Between a wearer's shoe and the metal foot tray of a walking frame goes a soft layer. The tray's floor is flat for 102 mm across and 220 mm along; at both long edges it curves up with a 4 mm inside radius into straight rims 110 mm apart. Two openings, each 154 × 40 mm, pierce the floor under the arch, 8 mm apart and to within 26 mm of its heel end. The shoe, up to 95 mm wide, is strapped down and may press with 800 N, indoors and on dry walks. Left and right trays share the part, so 80 are needed a year.

The layer spreads the shoe's load over the openings and keeps their edges from being felt, so it is one plain piece of foam with no holes. It is cut from sheet and glued down.

It covers the flat floor exactly, 102 × 220 mm with 4 mm corner radii. Any wider, and its edges would ride up the tray's curves. At 8 mm thick it lifts the shoe above those curves, which end 4 mm over the floor, so a shoe pushed to one side meets the straight rim. The round-ended openings take 11,600 of the pad's 22,400 mm², so 800 N spread over the rest is 0.074 MPa; a heel alone, about 60 × 60 mm at the floor's heel end, has 1,600 of its 3,600 mm² over the openings, which makes it 0.40 MPa on the rest. The sheet must therefore be a firm closed-cell foam, such as shoe-sole EVA, that keeps over half its thickness under a heel; a soft one would let the shoe down to the curves. The outline is symmetrical and fits either foot.

The model, in OpenSCAD:

```openscad
// Insole.

$fn = 96;

FOOT_W = 116;
FOOT_T = 3;
INSOLE_T = 8;
FOOT_BEND_R = 4;
// the plate ends just ahead of the ball of the foot, and leaves the shoe's toe free to bend
TOE_Y = -150;
HEEL_Y = 70;
SOLE_R = 4;

SOLE_W = FOOT_W - 2 * (FOOT_BEND_R + FOOT_T);

module sole(w) {
    translate([-w / 2, TOE_Y])
        offset(r = SOLE_R) offset(delta = -SOLE_R)
            square([w, HEEL_Y - TOE_Y]);
}

linear_extrude(INSOLE_T) sole(SOLE_W);
```
